Four corner members join the floor and ceiling plates of a hospital delivery robot's cabin. Design one that fits all four corners: 2,400 a year, dry and indoors.

Measure from the top of the floor plate. The ceiling plate's underside is at 684 mm, and both plates have a 5.5 mm hole on the member's axis. The liner of the load space touches it on the inside and the outer shell on the outside; these two faces are 20 mm apart.

M4 screws must hold the liner at 90 and 630 mm and a shelf rail at 352.5 mm, from inside. From outside they hold the shell at 124 and 584 mm in front, or at 139 and 599 mm behind, and on the front members a cover at 53 mm. The shelf puts 25 N on each member, and a push of 80 N at the top of the cabin is shared by four.

Front and rear corners need screws at different heights, on two opposite faces. Drilling would make two variants with up to six tapped holes each. A slotted profile takes a nut at any height, so one plain length serves all four corners.

The 20 mm between liner and shell is just the size of a standard 20 × 20 profile with 6 mm slots. It is stocked in aluminium 6063-T6, so there is no die to pay for. Each piece is sawn to 684 mm, square at both ends, because its length sets the distance between the plates.

The profile's 4.2 mm centre port is already the core for an M5 thread. I tap it 16 mm deep at each end, and one screw through each plate closes the frame. The load of 25 N from the shelf and 20 N from a push is small for this section, so nothing else is machined.

CAD program (CadQuery, mm):

```python
"""Upright."""

import cadquery as cq

FLOOR_Z = 235
FLOOR_T = 5
CEILING_Z = 924
PROFILE, PROFILE_SLOT, PROFILE_LIP, PROFILE_ROOM, PROFILE_CORE = 20, 6.2, 1.8, 11, 8
FLOOR_TOP = FLOOR_Z + FLOOR_T
UPRIGHT_L, UPRIGHT_PORT, UPRIGHT_THREAD = CEILING_Z - FLOOR_TOP, 4.2, 16


def profile_outline():
    """20 x 20 profile with four slots of 6."""
    a, b, c, e = PROFILE / 2, PROFILE / 2 - PROFILE_LIP, PROFILE_CORE / 2, PROFILE_ROOM / 2
    half = [(a, 1 - a), (a, -PROFILE_SLOT / 2), (b, -PROFILE_SLOT / 2), (b, -e), (e + 1.1, -e), (c, 1.1 - c)]
    side = half + [(x, -y) for x, y in half[::-1]]
    return [(x * cos - y * sin, x * sin + y * cos) for cos, sin in ((1, 0), (0, 1), (-1, 0), (0, -1)) for x, y in side]


upright = (
    cq.Workplane("XY")
    .polyline(profile_outline())
    .close()
    .moveTo(0, 0)
    .circle(UPRIGHT_PORT / 2)
    .extrude(UPRIGHT_L)
)
thread = cq.Workplane("XY").circle(2.5).extrude(UPRIGHT_THREAD)
upright = upright.cut(thread).cut(thread.translate((0, 0, UPRIGHT_L - UPRIGHT_THREAD)))

result = upright
```
